We need a holder for a photocell that checks whether a bin hangs in the upper part of a lift tower. It goes on the inner face of a horizontal aluminium bar, 45 mm high, with a 10 mm slot along its centreline. Take that centreline and face as datum.

The photocell is 16 mm wide, 44 mm high and 9 mm deep, and its lens stands out 1 mm more. It looks away from the bar. The lens is 13 mm above the body's middle and belongs 15 to 20 mm below the bar's centreline. Two M3 threads in its back lie 4 and 16 mm below its middle.

Bins travel up and down 20 mm from the bar's face, so nothing may reach that far. The sensor's sideways position differs from tower to tower. The load is only the sensor's 15 g. Forty a year, dry hall.

Depth is what is scarce: 20 mm to the passing bins, of which the photocell takes 10. A flat plate of 1.52 mm brings the total to about 11.5 mm and leaves 8.5 mm free. I use stainless steel, which needs no coating, and laser-cut it in one pass with its holes.

Two 6.6 mm holes, 40 mm apart on the bar's centreline, take M6 screws into slot nuts. Two screws keep the plate from turning, and the slot lets it slide to each tower's position.

The photocell's middle lies 30 mm below the centreline, which puts the lens at 17 mm. Its 3.4 mm screw holes are then at 34 and 46 mm. Both are below the bar's lower edge at 22.5 mm, so the screw heads behind the plate have free space. The plate is 62 mm wide and 125 mm long, with 4 mm corners, and runs on below the sensor.

CAD program (CadQuery, mm):

```python
"""Sensor plate."""

import cadquery as cq

SKIN = 1.52
CLEAR = {3: 3.4, 4: 4.5, 5: 5.5, 6: 6.6, 8: 9, 10: 11}
PHOTOCELL_HOLES = (-16, -4)
EYE_PLATE_PITCH, EYE_DROP = 40, 30


def both(size):
    return -size / 2, size / 2


drop = EYE_DROP
length = 125

result = (
    cq.Workplane("XY")
    .center(0, 20.5 - length / 2)
    .rect(62, length)
    .extrude(SKIN)
    .edges("|Z")
    .fillet(4)
)
result = result.cut(
    cq.Workplane("XY")
    .pushPoints([(x, 0) for x in both(EYE_PLATE_PITCH)])
    .circle(CLEAR[6] / 2)
    .extrude(SKIN)
)
result = result.cut(
    cq.Workplane("XY")
    .pushPoints([(0, z - drop) for z in PHOTOCELL_HOLES])
    .circle(CLEAR[3] / 2)
    .extrude(SKIN)
)
```
